Wafer pods are set down on pins like this one, which engage V grooves in the pod's base. The head must follow SEMI E57, 12 mm across and 13 mm above the pod's base plane, and that plane lies 29 mm above a stainless shelf sheet. In the sheet is a steel seat with a 12 H7 bore 4 mm deep, then an M10 thread to 19 mm. A 2 mm mat with a 25.5 mm hole surrounds the place. One pin may take 100 N, downwards or sideways at the tip. It must drain static charge gently, spare the pod's plastic, and come out by hand. We use 1,200 a year in a cleanroom.

Metal would discharge a pod abruptly and wear its grooves, so the pin is static-dissipative acetal, 1 megaohm to 1 gigaohm from tip to frame.

The standard fixes the head, with its 15 mm crown radius. Below it a cone widens from 12 to 21 mm, onto a 25 mm foot that fits the mat's hole and rests on the steel sheet. An 11.95 mm spigot, 3 mm long, takes side force in the reamed bore; the M10 thread only holds the pin down. It runs to 16 mm, short of the seat's 19, so the foot always lands first.

A 100 N push at the tip, 42 mm up, levers over the foot's 12.5 mm radius and pulls 336 N through the 8 mm relief: 6.7 MPa, low for acetal.

Head, foot, spigot and thread are turned from rod in one chucking, which keeps the head in line with the spigot.

The model, in build123d:

```python
"""Locating pin."""

from build123d import *

E57_PIN_D, E57_PIN_H, E57_CROWN_R, E57_BLEND_R = 12, 13, 15, 2
PIN_H, PIN_FOOT_D, PIN_FOOT_H, PIN_CONE_D = 42, 25, 6, 21
POD_BASE = PIN_H - E57_PIN_H  # over the shelf sheet
SPIGOT_D, SPIGOT_L, RELIEF_D, RELIEF_L = 11.95, 3, 8, 2.65
SHANK_D = 10
SHANK_L = 16
EDGE = 0.4  # chamfers
UP = (Align.CENTER, Align.CENTER, Align.MIN)
DOWN = (Align.CENTER, Align.CENTER, Align.MAX)


def shank():
    """Spigot, relief and thread, under a pin."""
    with BuildPart() as stub:
        Cylinder(SPIGOT_D / 2, SPIGOT_L, align=DOWN)
        chamfer(stub.edges().sort_by(Axis.Z)[0], EDGE)
        Cylinder(RELIEF_D / 2, SHANK_L, align=DOWN)
        with Locations((0, 0, -SHANK_L)):
            Cylinder(SHANK_D / 2, SHANK_L - SPIGOT_L - RELIEF_L, align=UP)
        chamfer(stub.edges().sort_by(Axis.Z)[0], (SHANK_D - RELIEF_D) / 2)
    return stub.part


def pin_head():
    """Half the section of a SEMI E57 pin, standing on the plane of the pod's base."""
    with BuildSketch() as head:
        Rectangle(E57_PIN_D / 2, 2 * E57_PIN_H, align=Align.MIN)
        for centre in ((0, E57_PIN_H - E57_CROWN_R), (-E57_PIN_D / 2, 0)):  # crown, shoulder
            with Locations(centre):
                Circle(E57_CROWN_R, mode=Mode.INTERSECT)
        fillet(head.vertices().filter_by(lambda v: min(v.X, v.Y) > EDGE), E57_BLEND_R)
    return Pos(Y=POD_BASE) * head.sketch


head = pin_head()
with BuildPart() as pin:
    with BuildSketch(Plane.XZ):
        Polygon((0, POD_BASE), (0, 0), (PIN_FOOT_D / 2, 0), (PIN_FOOT_D / 2, PIN_FOOT_H - EDGE), (PIN_FOOT_D / 2 - EDGE, PIN_FOOT_H),
                (PIN_CONE_D / 2, PIN_FOOT_H), (E57_PIN_D / 2, POD_BASE), align=None)
        add(head)
    revolve()
    add(shank())

result = pin.part
```
